In a slip clutch on a 10 mm shaft, this part turns with the shaft, backs the rear friction lining and is the journal on which the sprocket drum slips. The datum is the front face of the shaft bearing; distances run forward.

- It pushes on the bearing's inner ring only, 13.8 mm across, inside a 19 mm bore that ends at 1.5 mm.
- Lining: 29 × 21 mm, from 5 to 6.5 mm, bonded on.
- Drum bush: bore 16 mm, from 6.5 to 16.5 mm; its dry lining must not meet a sharp hole.
- The drum's shroud, bore 30 mm, surrounds it from 2 to 6.5 mm.
- Cross pin, 3 mm, at 10.5 mm.
- Axial squeeze up to 570 N, torque 2.5 N m from lining and bush, chain load 425 N on the bush at 10 mm.
- Chain oil and damp. 400 a year.

Lining face, journal and bore must run true to each other, or the clutch grips unevenly. They are turned in one chucking. Stainless 303 machines well and stays bright under a dry bush, where plating would wear.

A 13.5 mm collar bears on the inner ring alone. The disc is 29 mm across, as large as the lining and 0.5 mm clear of the shroud all round. A step of 20.5 mm, 0.8 mm high, centres the lining while it is bonded.

The disc is 2.5 mm thick. Where it meets the sleeve, 570 N at the lining's mean radius bends it to under 30 MPa.

The pin's holes open into a shallow groove, 4 mm wide and 15.4 mm across, so their edges never touch the bush. The shorter land left beside it takes 64 % of the chain load: 274 N / (1.8 × 16) is 9.5 MPa. The pin sees 2.5 N m / 10 mm = 250 N at each end.

The model, in build123d:

```python
"""Backing flange. Backs the rear lining."""

from math import hypot
from build123d import *

EDGE = 0.3
RUNNING = 0.04
OUTPUT_BEARING = (10, 22, 6, 13.8)
SHEET = 1.5
COLLAR_D = 13.5
PIN_D = 3
FLANGE_PIN_Y = -9
LINING_OD, LINING_ID, LINING_T, LINING_SPIGOT, LINING_PLAY = 29, 21, 1.5, 0.8, 0.5
FLANGE_Y, FLANGE_T, SLEEVE_D, BUSH_OD = -1, 2.5, 16, 18
PIN_RELIEF_D, PIN_RELIEF_W = 15.4, 4  # keeps the pin's holes off the bush
DRUM_Y = FLANGE_Y - FLANGE_T - LINING_T
DRUM_WEB = 10


def turned(*runs, side=1, edge=EDGE):
    """Half section (r, z) of a turned face from z = 0, in runs of (diameter, length). Corners that stand out are chamfered."""
    points, z = [], 0
    for k, (d, length) in enumerate(runs):
        drops = [side * (d - runs[n][0]) / 2 if 0 <= n < len(runs) else edge for n in (k - 1, k + 1)]
        a, b = (min(edge, drop) if drop > 0.05 else 0 for drop in drops)
        for point in ((d / 2 - side * a, z), (d / 2, z + a), (d / 2, z + length - b), (d / 2 - side * b, z + length)):
            if not points or hypot(point[0] - points[-1][0], point[1] - points[-1][1]) > 1e-6:
                points.append(point)
        z += length
    return points


def bored(*runs, edge=EDGE):
    return turned(*runs, side=-1, edge=edge)


def half_section(outside, inside=None):
    inside = inside or [(0, outside[0][1]), (0, outside[-1][1])]
    return Plane.XZ * Face(Wire.make_polygon([*outside, *inside[::-1]]))


def span(middle, width):
    return (middle - width / 2, middle + width / 2)


def cross_hole(z, d, reach=30):
    with Locations((0, 0, z)):
        Cylinder(d / 2, 2 * reach, rotation=(0, 90, 0), mode=Mode.SUBTRACT)


def tube(outer, inner, z0, z1):
    return Solid.revolve(half_section([(outer / 2, z0), (outer / 2, z1)], [(inner / 2, z0), (inner / 2, z1)]), 360, Axis.Z)


FLANGE_SECTION = (turned((COLLAR_D, SHEET - FLANGE_Y), (LINING_OD, FLANGE_T), (LINING_ID - LINING_PLAY, LINING_SPIGOT), (SLEEVE_D - RUNNING, LINING_T - LINING_SPIGOT + DRUM_WEB)),
                  bored((OUTPUT_BEARING[0], SHEET - DRUM_Y + DRUM_WEB)))
PIN_RELIEF_Z = span(SHEET - FLANGE_PIN_Y, PIN_RELIEF_W)

with BuildPart() as flange:
    revolve(half_section(*FLANGE_SECTION), Axis.Z)
    add(tube(BUSH_OD, PIN_RELIEF_D, *PIN_RELIEF_Z), mode=Mode.SUBTRACT)
    cross_hole(SHEET - FLANGE_PIN_Y, PIN_D)

result = flange.part
```
